Students work next to a V-belt that this guard must shut in; ten a year. Zero is the upper pulley's axis, and depth counts outward from the mounting plane. The lower pulley is 458 mm below, and moves 10 mm down or 20 mm up to tension or change the belt. The belt runs 53.3 mm from both axes at most. The shaft ends stand 37 mm (upper) and 42 mm (lower) out. A post's face is 86 mm to the front and an electrical box begins 69 mm to the rear. A separate back plate closes the inner side and the bottom, 526 mm down. It offers M5 nuts at depth 30 in its rear flange, 62.5 mm behind the axis, 337.5 and 477.5 mm down. That flange's edge is at depth 44.5. An M4 pillar, 45 mm long, stands 70.5 mm below the axis.

Inner side and bottom are already closed, so the guard needs a face and three sides. I fold it from 1.5 mm 5052. With the lower side open it slides down over the back plate, and comes off upward for a new belt.

The face stands 45 mm out on the pillar, which leaves 3 mm before the lower shaft end and 8 mm before the upper. The flanges bring the depth to 46 mm, so their edges stop half a millimetre from the mounting plane.

In front the guard reaches the post's face. To the rear it ends 65 mm from the axis, 4 mm short of the electrical box, with 10 mm between belt and flange. At the top the belt has nearly 8 mm.

The rear flange has 1 mm of play on the back plate's, so that the guard slides on freely. At 64 mm from the axis it would jam: the two flanges would touch with no play, and the edge of the back plate's flange would cut 0.3 mm into the inside of my 1.5 mm bend. At 65 mm the bend clears that edge by nearly 0.4 mm. Once the guard is down, the two M5 screws pull the flanges toward each other until that edge meets the bend, after about 0.6 mm. A gap of less than 1 mm stays between them, and does no harm.

One M4 screw in the face and two M5 in the rear flange hold it, so it can't be opened without a tool.

The model, in FreeCAD:

```python
"""Belt guard. It slides down over its back, which shuts the inner side and the bottom.

x runs to the rear and y up, with the upper pulley's axis at x = 116, y = 807.5. z runs inward from the face's outside; the mounting plane is at z = 46.5.
"""

import math
import FreeCAD as App
import Part
from FreeCAD import Vector

X = Vector(1, 0, 0)
Z = Vector(0, 0, 1)
CLEAR = {3: 3.4, 4: 4.5, 5: 5.5, 6: 6.6, 8: 9, 10: 11}
CELL = 30
WIDTH = 1000
OUTSIDE = WIDTH / 2
POST_Y = OUTSIDE - 2 * CELL
DRUM_X = 116
GUARD_T, GUARD_DEPTH, GUARD_LEG = 1.5, 45, 43
BELT_GUARD_X, BELT_GUARD_Z, BELT_GUARD_SCREWS, BELT_GUARD_POST = (CELL, 181), (277, 870), (330, 470), (DRUM_X, 737)  # the rear flange has 1 of play on the back's, whose edge clears the bend
GUARD_NUT_Y = 440


def flange(start, end, leg, t, r):
    """A flange that is folded up from a sheet on z = 0, which lies to the left of start-end."""
    along = (end - start).normalize()
    out = along.cross(Z)

    def point(u, z):
        return start + out * u + Z * z

    def bend(radius, angle):
        a = math.radians(angle)
        return point(radius * math.sin(a), t + r - radius * math.cos(a))

    top = t + r + leg
    section = Part.Wire([
        Part.Arc(bend(t + r, 0), bend(t + r, 45), bend(t + r, 90)).toShape(),
        Part.LineSegment(bend(t + r, 90), point(t + r, top)).toShape(),
        Part.LineSegment(point(t + r, top), point(r, top)).toShape(),
        Part.LineSegment(point(r, top), bend(r, 90)).toShape(),
        Part.Arc(bend(r, 90), bend(r, 45), bend(r, 0)).toShape(),
        Part.LineSegment(bend(r, 0), bend(t + r, 0)).toShape(),
    ])
    return Part.Face(section).extrude(end - start)


BELT_GUARD_Y = POST_Y - CELL + GUARD_DEPTH + GUARD_T  # its outside

x0, x1 = BELT_GUARD_X[0] + 2 * GUARD_T, BELT_GUARD_X[1] - 2 * GUARD_T
y0, y1 = BELT_GUARD_Z[0] + 2 * GUARD_T, BELT_GUARD_Z[1] - 2 * GUARD_T
BELT_GUARD_FLOOR = [Vector(x0, y0, 0), Vector(x1, y0, 0), Vector(x1, y1, 0), Vector(x0, y1, 0)]
BELT_GUARD_FOLDS = [(BELT_GUARD_FLOOR[i], BELT_GUARD_FLOOR[(i + 1) % 4]) for i in (1, 2, 3)]

guard = Part.makeBox(x1 - x0, y1 - y0, GUARD_T, BELT_GUARD_FLOOR[0])
guard = guard.multiFuse([flange(p, q, GUARD_LEG, GUARD_T, GUARD_T) for p, q in BELT_GUARD_FOLDS]).removeSplitter()

holes = [Part.makeCylinder(CLEAR[4] / 2, GUARD_T, Vector(*BELT_GUARD_POST, 0), Z)]
for y in BELT_GUARD_SCREWS:
    holes.append(Part.makeCylinder(CLEAR[5] / 2, 2 * GUARD_T, Vector(BELT_GUARD_X[1], y, BELT_GUARD_Y - GUARD_NUT_Y), X * -1))
guard = guard.cut(Part.makeCompound(holes))

result = guard
Part.show(result)
```
